A motorcycle's instrument cluster hangs from the top yoke by this one bracket. From the midpoint between the dials, on the front face (x across, y up, z back), the yoke's M6 bolts are at (±76, -80.5, 5.3), on pads tilted 20 degrees to the dials. The cluster offers three 6.5 mm studs at (±45, -35) and (0, 12), with rubber mounts 14 mm wide and 9.5 mm at the waist, which hold the bracket's front face at z = 42. Above y = -25 two round housings, 88 mm across at x = ±54.5, leave only a valley between them. Wiring 11 mm thick comes up the middle from below, and one branch is clipped by an M3 screw at (17, -37.5). A hand pushes back with 200 N at (0, 0) and must leave no permanent bend. Outdoors; 20,000 a year.

Each leg carries half the hand's load: 100 N on a lever of 71 mm at the lower bend. A flat strip there, 18.5 x 2.5 mm, would see 7,100 / 19.3 = 368 MPa, more than the 355 MPa yield of S355 steel. So the outer edges turn up into flanges that follow the legs round the bend. The margin remains thin and needs a load test.

The stay is blanked and pressed from 2.5 mm S355, with inner bend radii of one thickness or more, then tumbled, phosphated and painted.

Its shape is a fork. Two legs rise from the tilted ears to a flat deck, and a tongue 17.2 mm wide runs up the valley to the top stud. A rib 40 mm long and 4 mm deep stiffens the tongue. The deck's lower edge is cut back in the middle for the wiring. The holes are 9.5 mm for the mounts, 6.5 mm for the bolts and 3.4 mm for the clip.

The model, in FreeCAD:

```python
"""Stay."""

import FreeCAD as App
import Part
from FreeCAD import Vector
from math import cos, radians, sin, tan

SHELF_Y = -25.2
STUDS = [(-45, -35), (45, -35), (0, 12)]
STUD_Z = 39
BUSH_LIP = 3
STAY_HOLE = 9.5
CLAMP = (17, -37.5)
CLAMP_HOLE = 3.4
STAY_T, STAY_Z, EAR, EAR_D, EAR_TILT = 2.5, STUD_Z + BUSH_LIP, (76, -80.5, 5.3), 6.5, 20
STAY_BACK, APRON_Y, RIB_Y, RIB_L, RIB_W, RIB_H = SHELF_Y - 2, -51, -18.5, 40, 15, 4


def mirrored(half):
    return [*half, *[(-p[0], *p[1:]) for p in half[::-1]]]


def shape(points, inset=0):
    """A face through corners (x, y) or (x, y, radius)."""
    corners = [Vector(p[0], p[1], 0) for p in points]
    bends = []
    for i, p in enumerate(points):
        corner = corners[i]
        if len(p) == 2:
            bends.append([corner])
            continue
        before = (corners[i - 1] - corner).normalize()
        after = (corners[(i + 1) % len(corners)] - corner).normalize()
        half = before.getAngle(after) / 2
        reach = p[2] / tan(half)
        middle = corner + (before + after).normalize() * (p[2] / sin(half) - p[2])
        bends.append([corner + before * reach, middle, corner + after * reach])
    edges = []
    for bend, following in zip(bends, bends[1:] + bends[:1]):
        if len(bend) > 1:
            edges.append(Part.Arc(*bend).toShape())
        edges.append(Part.LineSegment(bend[-1], following[0]).toShape())
    face = Part.Face(Part.Wire(edges))
    if inset:
        face = face.makeOffset2D(-inset, 2)
    return face


def across(face):
    """Stands a face drawn in (y, z) upright and extrudes it over the full width."""
    face = face.rotated(Vector(0, 0, 0), Vector(1, 1, 1), 120)
    return face.translated(Vector(-100, 0, 0)).extrude(Vector(200, 0, 0))


def upward(face, z, height):
    return face.translated(Vector(0, 0, z)).extrude(Vector(0, 0, height))


def stay_form(inset):
    """The hollow that the stay is pressed into: its underside at inset 0, its upper face at STAY_T."""
    under = lambda y: EAR[2] - STAY_T / cos(radians(EAR_TILT)) + (y - EAR[1]) * tan(radians(EAR_TILT))
    side = shape([(-100, under(-100)), (-69.5, under(-69.5), 9), (-44, STAY_Z, 3), (30, STAY_Z), (30, 70), (-100, 70)], inset)
    plan = shape(mirrored([(87, -105), (86.5, -71, 12), (73.5, -51.5, 8), (73.5, 35)]), inset)
    form = across(side).common(upward(plan, -10, 90))
    edges = [
        e for e in form.Edges
        if abs(e.tangentAt(e.FirstParameter).z) < 0.999
        and abs(e.CenterOfMass.x) > 70 and e.CenterOfMass.z < 50
    ]
    form = form.makeFillet(2 * STAY_T - inset, edges)

    # stiffens the tongue
    z = STAY_Z + inset - RIB_H
    r = (RIB_W - inset * 0.83) / 2
    front, back = RIB_Y - (RIB_L - RIB_W) / 2, RIB_Y + (RIB_L - RIB_W) / 2
    slot = Part.Wire([
        Part.LineSegment(Vector(r, front, z), Vector(r, back, z)).toShape(),
        Part.Arc(Vector(r, back, z), Vector(0, back + r, z), Vector(-r, back, z)).toShape(),
        Part.LineSegment(Vector(-r, back, z), Vector(-r, front, z)).toShape(),
        Part.Arc(Vector(-r, front, z), Vector(0, front - r, z), Vector(r, front, z)).toShape(),
    ])
    rib = Part.Face(slot).extrude(Vector(0, 0, 2 * RIB_H))
    rib = rib.makeChamfer(RIB_H, [e for e in rib.Edges if e.BoundBox.ZMax < z + 0.01])
    form = form.fuse(rib)
    for z, r in ((STAY_Z - RIB_H, 2 * STAY_T - inset), (STAY_Z, STAY_T + inset)):
        around = [
            e for e in form.Edges
            if abs(e.CenterOfMass.x) < RIB_W
            and abs(e.CenterOfMass.y - RIB_Y) < RIB_L / 2
            and abs(e.CenterOfMass.z - z - inset) < 0.01
        ]
        form = form.makeFillet(r, around)
    return form


# height of the flanges
flanges = shape([(-87, -5), (-87, 6.5, 2), (-71.5, 16.5, 35), (-53.6, 39), (-46.5, STAY_Z + 7), (30, STAY_Z + 7), (30, -5)])
arm = [(61, APRON_Y, 9), (68, -63, 5), (68, -87, 8), (81, -87, 7), (83.3, -82.5), (84, -85.5), (90, -85.5), (90, STAY_BACK), (15.4, STAY_BACK, 7), (8.6, -9.5, 40), (8.6, 21.3, 8.5)]
apron = [(-34, APRON_Y, 10), (-18, -41.5, 10), (11, -41.5, 8), (24, APRON_Y, 10)]  # leaves the middle free for the harness

stay = stay_form(0).cut(stay_form(STAY_T))
stay = stay.common(across(flanges))
stay = stay.common(upward(shape(mirrored(arm) + apron), -5, 60))
stay = stay.cut([Part.makeCylinder(STAY_HOLE / 2, 2 * STAY_Z, Vector(x, y, 0)) for x, y in STUDS])
stay = stay.cut(Part.makeCylinder(CLAMP_HOLE / 2, 2 * STAY_Z, Vector(*CLAMP, 0)))

# clear the M6 bolts of the top yoke
axis = Vector(0, -sin(radians(EAR_TILT)), cos(radians(EAR_TILT)))
bolts = [
    Part.makeCylinder(EAR_D / 2, 4 * STAY_T, Vector(x, EAR[1], EAR[2]) - axis * (2 * STAY_T), axis)
    for x in (EAR[0], -EAR[0])
]
result = stay.cut(bolts)
Part.show(result)
```
